Between the lower bearings and the motor of a turret's vertical spindle, one piece must clamp the bearings' outer rings and carry the motor's stator. Heights are from the top face of the steel bearing seat. The seat's bore is 110 mm, with the upper ring's face at −4; the pair may be 0.5 mm narrow and the depths may stray by 0.4 mm. The seat has six M5 threads on a 124 mm circle from 0°, and a 4 mm dowel at 90° on it, 6 mm proud. The stator, 170 mm across with a 140 mm pilot bore 2.5 mm deep, rests at +12 on eight M4 screws on a 158 mm circle from 0°. A shaft flange of 106 mm turns above +7, on a neck of 81 mm. The motor's rotor, 122 mm across, turns above +15. A 10 mm cable way passes at radius 77, 30°. The housing round it has a 171 mm bore. Peak torque is 30 N m, in a dry room; 40 a year.

The piece must bear on the bearing ring and nowhere else below. Its spigot, 109.96 mm across, enters the seat's bore and presses on the ring, while the flange stands 1.2 mm above the seat. The worst stack takes 0.9 mm of that, so the flange never touches and the screws always clamp the bearings.

Loads are small: 30 N m at the 62 mm screw radius is 484 N, or 81 N a screw. Aluminium 6061 turned from bar is enough, clear anodised.

On top, a step of 139.96 mm and 2 mm high centres the stator. The flange is 10.8 mm thick, so the stator's M4 screws have 8.5 mm of thread. The M5 heads sink 5.5 mm and stay under the stator and the rotor, which turns 1 mm above the step. The middle is opened to 110 mm round the shaft flange and 102 mm round its neck, 2 mm clear of the flange at the side and below. The outside is 168 mm, which slips into the housing.

The model, in build123d:

```python
"""Motor seat. Z = 0 lies 46 mm above the top face of the steel bearing seat."""

import functools
import math
from dataclasses import dataclass, replace
from build123d import *

FIT = 0.02
CLAMP_GAP = 1.2  # under a flange that must bear on a bearing ring; a matched pair may be 0.5 narrower than its name, and the two depths may stray by 0.4
BREAK = 0.5  # chamfer of turned edges, and of the cut edges that a hand meets
PITCH = {2.5: 0.45, 3: 0.5, 4: 0.7, 5: 0.8, 6: 1, 8: 1.25, 20: 1.5}
CLEARANCE = {2.5: 2.9, 3: 3.4, 4: 4.5, 5: 5.5, 6: 6.6, 8: 9}
COUNTERBORE = {2.5: 5.5, 3: 6.2, 4: 8, 5: 9.5, 6: 11, 8: 15}
HEAD = {2.5: 4.5, 3: 5.5, 4: 7, 5: 8.5, 6: 10, 8: 13}  # ISO 4762
KEY = {2.5: 2, 3: 2.5, 4: 3, 5: 4, 6: 5, 8: 6}
SUNK_HEAD = 2.24  # ISO 10642, times the thread
LOWER_BEARING = (70, 110, 20)  # 7014
PAIR_TOP = -50
PAIR_R = LOWER_BEARING[1] / 2
OUTER_SHOULDER_R = 51
LOWER_SEAT_TOP = -46
AZ_STATOR_R = 85
AZ_PILOT_R = 70
AZ_STATOR_Z = -34
AZ_STATOR_H = 36
SHAFT_FLANGE_Z = -39
LEAD_HOLE = 10
AZ_LEAD_R = 77
AZ_LEAD_AT = 30
FLIP = Rot(180, 0, 0)


def polar(radius, degrees):
    return radius * math.cos(math.radians(degrees)), radius * math.sin(math.radians(degrees))


def circle_of(radius, count, start=0, centre=(0, 0)):
    return [(centre[0] + x, centre[1] + y) for x, y in (polar(radius, start + 360 * k / count) for k in range(count))]


def above(z, points):
    """Places on a face at z that looks up."""
    return [Pos(x, y, z) for x, y in points]


@dataclass(frozen=True)
class Holes:
    """Like holes. Each place lies on the face, with Z out of the metal."""

    places: list
    d: float
    depth: float
    kind: str = "drill"  # drill, tap, ream or flat
    through: bool = True
    counterbore: tuple = None  # diameter, depth
    countersink: float = 0
    rise: float = 0  # how far the metal may stand above the place

    @property
    def drill_d(self):
        return round({"tap": self.d - PITCH.get(self.d, 0), "ream": self.d - 0.2}.get(self.kind, self.d), 1 if self.d > 3 else 2)

    @property
    def drill_depth(self):
        return self.depth + (0 if self.through else {"tap": 1.6 * PITCH.get(self.d, 0), "ream": 1}.get(self.kind, 0))

    def seen_from(self, *frames):
        return replace(self, places=[frame * place for frame in frames for place in self.places])

    @property
    def to_shoulder(self):
        """The same blind holes, reamed as deep as they are drilled."""
        return replace(self, kind="drill", depth=self.drill_depth)

    @property
    def from_behind(self):
        """The same plain through holes, made from their other end."""
        return replace(self, places=[place * Pos(0, 0, -self.depth) * FLIP for place in self.places])


@dataclass(frozen=True)
class Screws:
    """A set of screws. Each place lies on the joint face, with Z toward the head."""

    name: str
    size: float
    length: float
    places: list
    grip: float  # from the joint face to the underside of the head; to the top of a countersunk one
    sunk: float = 0
    wall: float = 0  # thickness of the tapped piece, where it is tapped through
    standard: str = "ISO4762"
    rise: float = 0
    gap: float = 0

    @property
    def clear(self):
        top = self.grip + self.sunk
        return Holes([place * Pos(0, 0, top) for place in self.places], CLEARANCE[self.size], top, rise=self.rise,
                     counterbore=(COUNTERBORE[self.size], self.sunk) if self.sunk and self.standard == "ISO4762" else None,
                     countersink=round(SUNK_HEAD * self.size + 2 * self.sunk, 1) if self.standard == "ISO10642" else 0)

    @property
    def tapped(self):
        depth = math.ceil(2 * (self.length - self.grip - self.gap + 1.6 * PITCH[self.size])) / 2
        return Holes([place * Pos(0, 0, -self.gap) for place in self.places], self.size, self.wall or depth, "tap", bool(self.wall))

    def fitted(self, *frames):
        screw = (make_countersunk_screw if self.standard == "ISO10642" else make_cap_screw)(self.size, self.length)
        return [frame * place * Pos(0, 0, self.grip) * screw for frame in frames for place in self.places]


@dataclass(frozen=True)
class Dowels:
    """ISO 2338 pins, set with retaining compound in a blind hole under each place, and sliding in the piece above it."""

    name: str
    d: float
    length: float
    places: list
    proud: float

    @property
    def tight(self):
        return Holes(self.places, self.d, self.length - self.proud, "ream", False)

    @property
    def loose(self):
        return Holes([place * FLIP for place in self.places], self.d + 0.1, self.proud + 1, "ream", False)

    def through(self, thickness, play=0.1):
        """The sliding holes, made right through the piece from its far face."""
        return Holes([place * Pos(0, 0, thickness) for place in self.places], self.d + play, thickness, "ream")

    def fitted(self, *frames):
        return [frame * place * Pos(0, 0, self.proud - self.length) * make_dowel(self.d, self.length) for frame in frames for place in self.places]


MOTOR_SEAT_SCREW_R = 62
AZ_STATOR_SCREW_R = 79
MOTOR_SEAT_SCREWS = Screws("Motor seat screw", 5, 16, above(LOWER_SEAT_TOP, circle_of(MOTOR_SEAT_SCREW_R, 6)), 8.5, sunk=5.5)
MOTOR_SEAT_DOWEL = Dowels("Motor seat dowel", 4, 12, above(LOWER_SEAT_TOP, [(0, MOTOR_SEAT_SCREW_R)]), 6)
AZ_STATOR_SCREWS = Screws("Azimuth stator screw", 4, 40, above(AZ_STATOR_Z, circle_of(AZ_STATOR_SCREW_R, 8)), AZ_STATOR_H - 4.5, sunk=4.5, wall=AZ_STATOR_Z - LOWER_SEAT_TOP)
MOTOR_SEAT = [
    (OUTER_SHOULDER_R, PAIR_TOP), (PAIR_R - FIT, PAIR_TOP), (PAIR_R - FIT, LOWER_SEAT_TOP + CLAMP_GAP), (AZ_STATOR_R - 1, LOWER_SEAT_TOP + CLAMP_GAP), (AZ_STATOR_R - 1, AZ_STATOR_Z),
    (AZ_PILOT_R - FIT, AZ_STATOR_Z), (AZ_PILOT_R - FIT, AZ_STATOR_Z + 2), (PAIR_R, AZ_STATOR_Z + 2), (PAIR_R, SHAFT_FLANGE_Z - 2), (OUTER_SHOULDER_R, SHAFT_FLANGE_Z - 2)]
AZ_LEAD = [polar(AZ_LEAD_R, AZ_LEAD_AT)]
MOTOR_SEAT_HOLES = [MOTOR_SEAT_SCREWS.clear, MOTOR_SEAT_DOWEL.through(AZ_STATOR_Z + 2 - LOWER_SEAT_TOP), AZ_STATOR_SCREWS.tapped, Holes(above(AZ_STATOR_Z, AZ_LEAD), LEAD_HOLE, AZ_STATOR_Z - LOWER_SEAT_TOP)]


def half_section(points, edge=BREAK, root=0):
    """The half section of a round piece on the XZ plane, with its square outer corners chamfered and its inner ones rounded."""
    with BuildSketch() as sketch:
        with BuildLine():
            for start, end in zip(points[-1:] + points, points):
                if len(end) == 3:
                    RadiusArc(start[:2], end[:2], end[2])
                else:
                    Line(start[:2], end)
        make_face()
        sense = sum(a[0] * b[1] - b[0] * a[1] for a, b in zip(points[-1:] + points, points))
        corners = {True: [], False: []}
        for a, b, c in zip(points[-1:] + points, points, points[1:] + points[:1]):
            u, v = Vector(b[0] - a[0], b[1] - a[1]), Vector(c[0] - b[0], c[1] - b[1])
            if b[0] > 0 and abs(u.dot(v)) < 1e-6:
                corners[u.cross(v).Z * sense > 0].append(Vector(b[:2]))
        for outer, feature, size in ((True, chamfer, edge), (False, fillet, root)):
            if size:
                feature([v for v in sketch.vertices() if any((Vector(v) - corner).length < 1e-6 for corner in corners[outer])], size)
    return Plane.XZ * sketch.sketch


def band(inner, outer, low, high):
    return [(inner, low), (outer, low), (outer, high), (inner, high)]


def drill(*sets):
    """Cuts sets of holes into the piece that is being built."""
    for holes in sets:
        r, top, core = holes.d / 2, holes.rise + 0.01, holes.drill_d / 2
        if holes.counterbore:
            mouth = [(holes.counterbore[0] / 2, top), (holes.counterbore[0] / 2, -holes.counterbore[1]), (r, -holes.counterbore[1])]
        elif holes.countersink:
            mouth = [(holes.countersink / 2 + top, top), (r, r - holes.countersink / 2)]
        else:
            mouth = [(r, top)]
        if holes.through or holes.kind == "flat":
            depth = holes.depth + 0.01 * holes.through
            floor = [(r, -depth), (0, -depth)]
        else:
            step = [(r, -holes.depth)] + [(core, -holes.depth)] if core < r else []
            floor = [*step, (core, -holes.drill_depth), (0, -holes.drill_depth - 0.6 * core)]
        tool = Solid.revolve(half_section([(0, top), *mouth, *floor], 0).face(), 360, Axis.Z)
        with Locations(*holes.places):
            add(tool, mode=Mode.SUBTRACT)


def hexagon(across_flats):
    with BuildSketch() as sketch:
        RegularPolygon(across_flats / 2, 6, major_radius=False)
    return sketch.sketch


@functools.cache
def make_cap_screw(d, length):
    with BuildPart() as part:
        revolve(half_section([(0, -length), (0.38 * d, -length), (d / 2, 0.12 * d - length), (d / 2, 0), (HEAD[d] / 2, 0), (HEAD[d] / 2, 0.9 * d), (HEAD[d] / 2 - 0.1 * d, d), (0, d)], 0), Axis.Z)
        extrude(Pos(0, 0, 0.45 * d) * hexagon(KEY[d]), d, mode=Mode.SUBTRACT)
    return part.part


@functools.cache
def make_countersunk_screw(d, length):
    head = SUNK_HEAD * d / 2
    with BuildPart() as part:
        revolve(half_section([(0, -length), (0.4 * d, -length), (d / 2, 0.1 * d - length), (d / 2, d / 2 - head), (head, 0), (0, 0)], 0), Axis.Z)
        extrude(hexagon(0.62 * d), -0.44 * d, mode=Mode.SUBTRACT)
    return part.part


@functools.cache
def make_dowel(d, length):
    with BuildPart() as part:
        revolve(half_section(band(0, d / 2, 0, length)), Axis.Z)
    return part.part


with BuildPart() as part:
    revolve(half_section(MOTOR_SEAT), Axis.Z)
    drill(*MOTOR_SEAT_HOLES)

result = part.part
```
